- Brings oil from a tank to the pump that stands above it.
- Datum: the tank lid's top, on the axis of an upright tube of 50.8 mm outside diameter that ends 40 mm above the lid.
- The pump's inlet faces this axis from 220 mm away, 244 mm above the lid. Its fitting takes the same tube size; the tube stops 14 mm from the inlet's face and is gripped over 31 mm.
- The pump shakes. Leave 6 mm between this part and the upright tube, and at least 32 mm of straight tube above the gap for a flexible joint.
- Flow: 105 L/min, at slightly less than air pressure. Keep it below 1.2 m/s, with no sharp turns, or the pump will cavitate.
- 40 a year.

The pump must draw oil with little loss, so the line is one smooth bend instead of an elbow fitting. Tube of 50.8 mm with a 2.5 mm wall has a 45.8 mm bore, and 105 L/min flows through it at 1.06 m/s. The wall is there for stiffness and the fitting's grip; pressure is no issue.

S235 seamless tube is bent once through 90 degrees, at a radius of 127 mm, or 2.5 diameters. That is gentle for the oil and keeps the tube round.

The pipe starts 46 mm above the lid, which leaves the 6 mm gap. Below the bend 71 mm stays straight, more than the flexible joint needs, and 79 mm stays straight toward the pump, where the fitting grips 31. There are no flanges or brackets: the pump's fitting carries the pipe.

The model, in CadQuery:

```python
"""Suction pipe. From the standpipe to the pump; z = 0 is the top of the lid."""

import cadquery as cq

T19 = 19.05
MOTOR_AT = (-57, 70)
MOTOR_PLATE_T = T19
SHAFT_HEIGHT = 225
SUCTION_PORT_Y = 110
SUCTION_D = 50.8
SUCTION_T = 2.5
SUCTION_BEND = 127
SUCTION_SOCKET = 14
STANDPIPE_UP = 40
SLEEVE_GAP = 6
SUCTION_AT_Y = 400
SUCTION_RISE = MOTOR_PLATE_T + SHAFT_HEIGHT
SUCTION_REACH = SUCTION_AT_Y - MOTOR_AT[1] - SUCTION_PORT_Y - SUCTION_SOCKET

path = (
    cq.Workplane("YZ")
    .moveTo(0, STANDPIPE_UP + SLEEVE_GAP)
    .lineTo(0, SUCTION_RISE - SUCTION_BEND)
    .tangentArcPoint((-SUCTION_BEND, SUCTION_RISE), relative=False)
    .lineTo(-SUCTION_REACH, SUCTION_RISE)
)

result = (
    cq.Workplane("XY")
    .workplane(offset=STANDPIPE_UP + SLEEVE_GAP)
    .circle(SUCTION_D / 2)
    .circle(SUCTION_D / 2 - SUCTION_T)
    .sweep(path)
)
```
